An electronics tray slides into a tube of 154 mm bore, and this part carries its far end, the one that goes in first. On the way it passes the tube's polished 155 mm seal land, which must not be scratched. From the tube's axis, the tray's two side flanges stand 65 mm out and reach from 8 to 25 mm below; each holds an M3 nut 19 mm below the axis and 7 mm from the tray's end. A 108 mm wide circuit board and its wiring run through the same place. Leaked water must be able to pass along the tube's bottom to a probe. The load is 10 N at a 2 g jolt. Twelve a year.

Whatever touches the seal land has to be softer than anodised aluminium and slide dry, so this is acetal, routed from 12 mm sheet. An outside diameter of 153.2 mm leaves 0.4 mm all round in the 154 bore, and a 1 mm chamfer on the leading face guides it in.

The middle is open: a 128 mm round hole, widened by a 130 × 58 mm gate. The tray's flanges fit inside the gate, and the board and wires pass freely.

The outside is cut flat at 140 mm across. That leaves 5 mm side walls, each with a 3.4 mm hole 19 mm below the axis for a screw into the tray's nut, and keeps the screw heads off the tube. With 10 N to carry, 5 × 12 mm is ample. A notch of 4 mm radius at the foot lets water through to the probe.

CAD program (CadQuery, mm):

```python
"""Tray ring. Its chamfered face leads into the tube; the notch at its foot lets a leak through to the probe."""

import cadquery as cq

CLEAR = {3: 3.4, 4: 4.5, 5: 5.5, 6: 6.6, 8: 9}
LEAD = 1
BONE_R = 3.5
POD_ID = 154
TRAY_W = 130
RING_D = POD_ID - 0.8
RING_W = 140
RING_T = 12
RING_GATE, RING_DRAIN_D, RING_SCREW_Y = 58, 8, -19

drain = cq.Workplane().center(0, -RING_D / 2).circle(RING_DRAIN_D / 2).extrude(RING_T)
bore = cq.Workplane().circle(TRAY_W / 2 - LEAD).extrude(RING_T)
gate = (
    cq.Workplane()
    .box(TRAY_W, RING_GATE, RING_T, centered=(True, True, False))
    .edges("|Z")
    .fillet(BONE_R)
)
ring_screws = (
    cq.Workplane("YZ", origin=(0, RING_SCREW_Y, RING_T / 2))
    .circle(CLEAR[3] / 2)
    .extrude(RING_W, both=True)
)

runner = (
    cq.Workplane()
    .circle(RING_D / 2)
    .extrude(RING_T)
    .intersect(cq.Workplane().rect(RING_W, RING_D + 1).extrude(RING_T))
    .cut(drain)
    .faces(">Z")
    .edges()
    .chamfer(LEAD)
    .cut(bore)
    .cut(gate)
    .cut(ring_screws)
)

result = runner
```
